- Dial plate under the speed knob of a fan filter unit. It shows three speeds, and lies on the steel roof.
- Datum: selector shaft's axis, on the roof's surface; x along the unit, y toward its middle.
- Selector, fitted from below: an M10 threaded bush that stands 8 mm above the roof and takes a nut 5 mm high; a 3 mm peg at x = 13, which stands 1.5 mm above the roof.
- Knob: skirt 42 mm in diameter. Its three positions are 45° apart, the middle one pointing along +y.
- Two stud ends, 4 mm in diameter, show in the roof at x = ±35, y = 24, and should be hidden.
- Room: the power switch begins at x = 57; the roof ends at y = -69.
- Wiped often with isopropyl alcohol; the marks must last.
- Yearly need: 2,000.

The plate must show the speeds for years under alcohol, stay square to the selector and hide two studs. It is a flat piece of 2 mm aluminium 5052, laser cut and marked on the same machine.

Three lines, 0.3 mm deep, mark the speeds at 45° steps. They are cut into the metal, so there is no ink to wipe off. They run from 24 to 30 mm from the shaft and start 3 mm outside the knob's skirt, where they stay in view.

The plate measures 90 x 66 mm. Its edges, at 45 and 33 mm from the shaft, cover the stud ends at 35 and 24 mm, and leave 12 mm to the power switch.

A 10.2 mm hole fits the bush, whose nut clamps the plate: 8 - 2 = 6 mm of thread is left for the 5 mm nut. A 3.2 mm hole fits the peg, which stops the plate turning and ends 0.5 mm below its face. The knob hides both holes.

The corners are rounded to 3 mm.

The model, in build123d:

```python
"""Control plate."""

from build123d import *

DIAL_SIZE = (90, 66)
DIAL_T = 2
SPEED_STEP, TICK_R = 45, (24, 30)
BUSH_D = 10
PEG_D = 3
PEG_X = 13
HANG = (Align.CENTER, Align.CENTER, Align.MAX)


def selector_holes():
    with BuildSketch() as s:
        Circle(BUSH_D / 2 + 0.1)
        with Locations((PEG_X, 0)):
            Circle(PEG_D / 2 + 0.1)
    return s.sketch


ticks = True

with BuildPart() as p:
    with BuildSketch():
        RectangleRounded(*DIAL_SIZE, 3)
        add(selector_holes(), mode=Mode.SUBTRACT)
    extrude(amount=DIAL_T)
    if ticks:
        with Locations((0, 0, DIAL_T)), PolarLocations(sum(TICK_R) / 2, 3, 90 - SPEED_STEP, 3 * SPEED_STEP):
            Box(TICK_R[1] - TICK_R[0], 0.2, 0.3, align=HANG, mode=Mode.SUBTRACT)

result = p.part
```
